- One sheet of the stator core in a three-phase servo motor; the sheets are bonded into a stack. 450,000 a year.
- Datum: the motor's axis. The rotor inside has four magnet poles and is 23.81 mm across; the housing outside is bored to 50 mm, and the stack is cemented in.
- Winding: six coils, each spanning 90 degrees, one coil side per slot. Each side is 56 wires of 0.51 mm over the enamel, put in through the slot's mouth, plus insulation on the walls.
- The field alternates at up to 200 Hz.
- The stack must be clocked in its bonding fixture.
- Winding up to 120 °C in service.

At 450,000 a year this is work for a progressive die. M400-50A sheet, 0.5 mm thick, keeps eddy losses moderate at 200 Hz and stamps cleanly.

Six coils with one side per slot give twelve slots. The teeth are parallel, 3.2 mm wide, so the flux density stays even along them and the slot takes the remaining wedge of space. Its bottom is round, which suits a folded liner and leaves 3.9 mm of yoke behind it. The slot has about 38 mm², and 56 wires take 56 x 0.204 = 11 mm²; the rest goes to liner, wedge and the gaps between loosely laid wires.

The mouth is 1.8 mm, wide enough for three wires abreast. The bore of 25 mm leaves 0.59 mm to the rotor. Outside, 49.95 mm gives the cement a thin film. Two 1 mm deep notches for the fixture's keys lie behind teeth, where the yoke is widest.

CAD program (FreeCAD, mm):

```python
"""Lamination."""

import FreeCAD as App
import Part
from FreeCAD import Vector
from math import cos, radians, sin, tan

LAMINATION_T = 0.5
STATOR_D, STATOR_BORE, NOTCH_D = 49.95, 25, 2  # the epoxy is cured hot, so that the housing shrinks onto it
SLOTS, TOOTH_W, TOOTH_R, SLOT_MOUTH, SLOT_TOP, SLOT_CENTRE = 12, 3.2, 0.3, 1.8, 13.4, 18
SLOT_PITCH = 360 / SLOTS
SLOT_R = SLOT_CENTRE * sin(radians(SLOT_PITCH / 2)) - TOOTH_W / 2

ORIGIN, Z = Vector(0, 0, 0), Vector(0, 0, 1)


def polar(r, angle):
    return r * cos(radians(angle)), r * sin(radians(angle))


def slope(angle):
    return tan(radians(angle))


def slot_half_width(r, inset=0):
    """Between parallel-sided teeth."""
    return r * slope(SLOT_PITCH / 2) - (TOOTH_W / 2 + inset) / cos(radians(SLOT_PITCH / 2))


def slot_section(top, inset=0):
    """A round-bottomed slot along +x from the radius top outward, or what lies so far inside its walls."""
    width = slot_half_width(top, inset)
    x, y = polar(SLOT_R - inset, 90 + SLOT_PITCH / 2)
    start, end = Vector(SLOT_CENTRE + x, y, 0), Vector(SLOT_CENTRE + x, -y, 0)
    walls = Part.makePolygon([start, Vector(top, width, 0), Vector(top, -width, 0), end])
    bottom = Part.Arc(end, Vector(SLOT_CENTRE + SLOT_R - inset, 0, 0), start).toShape()
    return Part.Face(Part.Wire(walls.Edges + [bottom]))


slot = slot_section(SLOT_TOP).extrude(Vector(0, 0, LAMINATION_T))
corners = [e for e in slot.Edges
           if abs(e.CenterOfMass.x - SLOT_TOP) < 1e-4 and e.BoundBox.ZLength > LAMINATION_T / 2]
slot = slot.makeFillet(TOOTH_R, corners)
mouth = Part.makeBox(3, SLOT_MOUTH, LAMINATION_T, Vector(SLOT_TOP - 3 / 2, -SLOT_MOUTH / 2, 0))
slot = slot.fuse(mouth).removeSplitter()

# the cylinders are turned so that their seams fall in a notch and in a slot mouth
lamination = Part.makeCylinder(STATOR_D / 2, LAMINATION_T).rotated(ORIGIN, Z, 90)
bore = Part.makeCylinder(STATOR_BORE / 2, LAMINATION_T).rotated(ORIGIN, Z, SLOT_PITCH / 2)
lamination = lamination.cut(bore)
lamination = lamination.cut([slot.rotated(ORIGIN, Z, (i + 0.5) * SLOT_PITCH) for i in range(SLOTS)])
# the stacking fixture's keys clock it
lamination = lamination.cut([Part.makeCylinder(NOTCH_D / 2, LAMINATION_T, Vector(0, y, 0))
                             for y in (STATOR_D / 2, -STATOR_D / 2)])

result = lamination
Part.show(result)
```
